Welding current must not get from the torch into the robot's bearings. Between the torch's mount arm and the adapter on the tool flange we want an insulating piece, 8 mm thick so that the torch stays in place.

Both neighbours are aluminium with flat faces. The adapter is 68 mm across with a 20 mm bore. Four M6 screws pass through on a 36 mm circle, at 45° to the vertical, inside insulating bushes whose 9 mm necks reach 2 mm into this piece. On the same circle, between the screws, each neighbour has two 5 mm dowels that stick out 5 mm: the adapter's pair on one diameter, the arm's across it. These alone locate the torch.

Turning torque is 24 N m at most. The torch warms the place, and the voltage is that of a welding arc. 2,000 a year.

Heat, steady screw pressure and a locating job together rule out a soft plastic, which would creep. Phenolic laminate stays hard and insulates. The piece is cut from 10 mm sheet, so that its plies lie parallel to the faces; a slice of rod would have them on edge, where the drill and the dowels can split them. The blank is faced on both sides to 8 mm, turned to 68 mm across like the adapter, with the same 20 mm bore, and drilled in a jig.

The dowels must locate without making a bridge. At 8 mm thickness, a dowel that enters 5 mm ends 3 mm short of the metal opposite. All four holes go right through at 5.05 mm, so either face can go to either side. 24 N m puts 24 / 0.036 = 667 N on each dowel of a pair; over 5 × 5 mm that is 27 MPa, which the laminate bears.

The screw holes are 9.5 mm, so the bushes' necks enter and the screws stand clear of the wall. There is no coating; the material needs none.

The model, in OpenSCAD:

```openscad
// Insulating disc. z runs from the tool flange's face: the adapter's side lies at 18, the mount arm's at 26.

$fn = 96;
eps = 0.01;

lead_in = 0.5;
bush_hole = 9.5;
dowel_hole = 5.05;
hole_circle = 36;

start = 18;
end = 26;
outside = 68;
inside = 20;

module circle_of(count, diameter, start = 0) {
    for (k = [0 : count - 1])
        rotate([0, 0, start + 360 * k / count])
            translate([diameter / 2, 0, 0])
                children();
}

module hole(d) {
    translate([0, 0, start - eps])
        cylinder(d = d, h = end - start + 2 * eps);
}

// The half section of a round piece.
module half_section() {
    r = inside / 2;
    R = outside / 2;
    polygon([
        [r + lead_in, start],
        [R - lead_in, start],
        [R, start + lead_in],
        [R, end - lead_in],
        [R - lead_in, end],
        [r + lead_in, end],
        [r, end - lead_in],
        [r, start + lead_in]
    ]);
}

difference() {
    rotate_extrude() half_section();

    // screw holes
    circle_of(4, hole_circle, 45) hole(bush_hole);

    // dowel holes: mount, then adapter
    circle_of(2, hole_circle) hole(dowel_hole);
    circle_of(2, hole_circle, 90) hole(dowel_hole);
}
```
